A satellite antenna sits on a flat steel bracket at the top corner of a tube gantry. The bracket is clamped to the crossbar, and this part props it from the post.

Datum: the M6 bolt that crosses the post, at the post's outer side.
- Post: 32 mm tube. It runs straight for 45 mm above the bolt and then curves away inboard.
- Bracket: 48 mm wide, its underside 171 mm above the bolt. It is joined to this part for good.
- The bracket's clamp lies about 173 mm inboard of this part, and the antenna about 127 mm outboard.
- Somebody may lean on the antenna with 100 N.
- Rain and vibration; 200 a year.

100 N on the antenna, 300 mm from the clamp, presses on a prop at 173 mm with about 173 N. A flat strip is enough: 40 by 4 mm over 171 mm would buckle only near 15 kN. I cut it by laser from S235, which welds to the bracket without trouble.

It needs no fold. The post curves away inboard, so a straight strip against its outer side reaches the bracket freely. At 40 mm it is 4 mm narrower than the bracket on each side, which leaves a ledge for the weld.

One 6.6 mm hole takes the bolt, and the strip runs 28 mm past it. Total height is 199 mm. With no left or right to it, the same piece serves both antennas.

CAD program (build123d, mm):

```python
"""Antenna leg, flat on XY. y runs up from the ground, not from the bolt: the bolt's hole is at y = 2125."""

import math
from build123d import *

GANTRY_Z = 2280
POST_D = 32
ANTENNA_T = 4
CLAMP_Z = 2125
XY = Plane.XY
CUT = Mode.SUBTRACT
FAR = 3000


def rect(u0, u1, v0, v1, r=0):
    return [(u0, v0, r), (u1, v0, r), (u1, v1, r), (u0, v1, r)]


def path(corners, radii, closed=False):
    """Straights through the corners, joined by arcs of those radii."""
    corners, runs = [Vector(c) for c in corners], []
    for k, (c, r) in enumerate(zip(corners, radii)):
        if r:
            a, b = (corners[k - 1] - c).normalized(), (corners[(k + 1) % len(corners)] - c).normalized()
            half = math.acos(a.dot(b)) / 2
            runs.append([c + a * (r / math.tan(half)), c + (a + b).normalized() * (r / math.sin(half) - r), c + b * (r / math.tan(half))])
        else:
            runs.append([c])
    with BuildLine() as line:
        for run, after in zip(runs, runs[1:] + [runs[0] if closed else None]):
            if len(run) == 3:
                ThreePointArc(*run)
            if after and (after[0] - run[-1]).length > 1e-6:
                Line(run[-1], after[0])
    return line.wire()


def outline(points):
    """A sketch through corners (u, v) or (u, v, radius)."""
    if sum(a[0] * b[1] - a[1] * b[0] for a, b in zip(points, points[1:] + points[:1])) < 0:
        points = points[::-1]
    edge = path([p[:2] for p in points], [p[2] if len(p) > 2 else 0 for p in points], closed=True)
    with BuildSketch() as sketch:
        make_face(edge.edges())
    return sketch.sketch.face()


def pad(plane, shape, start, end, mode=Mode.ADD, draft=0):
    """Extrudes an outline from start to end along the plane's normal; it narrows by the draft."""
    face = plane.offset(start) * (outline(shape) if isinstance(shape, list) else shape)
    if draft and end < start:
        add(extrude(face, start - end, dir=plane.z_dir, taper=draft, mode=Mode.PRIVATE).mirror(plane.offset(start)), mode=mode)
    else:
        extrude(face, end - start, dir=plane.z_dir, taper=draft, mode=mode)


def boss(plane, d, start, end, at=((0, 0),), mode=Mode.ADD):
    with BuildSketch(plane.offset(start)) as circles:
        with Locations(*[tuple(p) for p in at]):
            Circle(d / 2)
    extrude(circles.sketch, end - start, dir=plane.z_dir, mode=mode)


def bore(plane, d, at=((0, 0),), start=-FAR, end=FAR):
    boss(plane, d, start, end, at, CUT)


def plate(shape, t, *holes):
    """A flat piece with holes (diameter, places)."""
    with BuildPart() as flat:
        pad(XY, shape, 0, t)
        for d, places in holes:
            bore(XY, d, places)
    return flat.part


result = plate(rect(-20, 20, CLAMP_Z - 28, GANTRY_Z + POST_D / 2), ANTENNA_T, (6.6, [(0, CLAMP_Z)]))
```
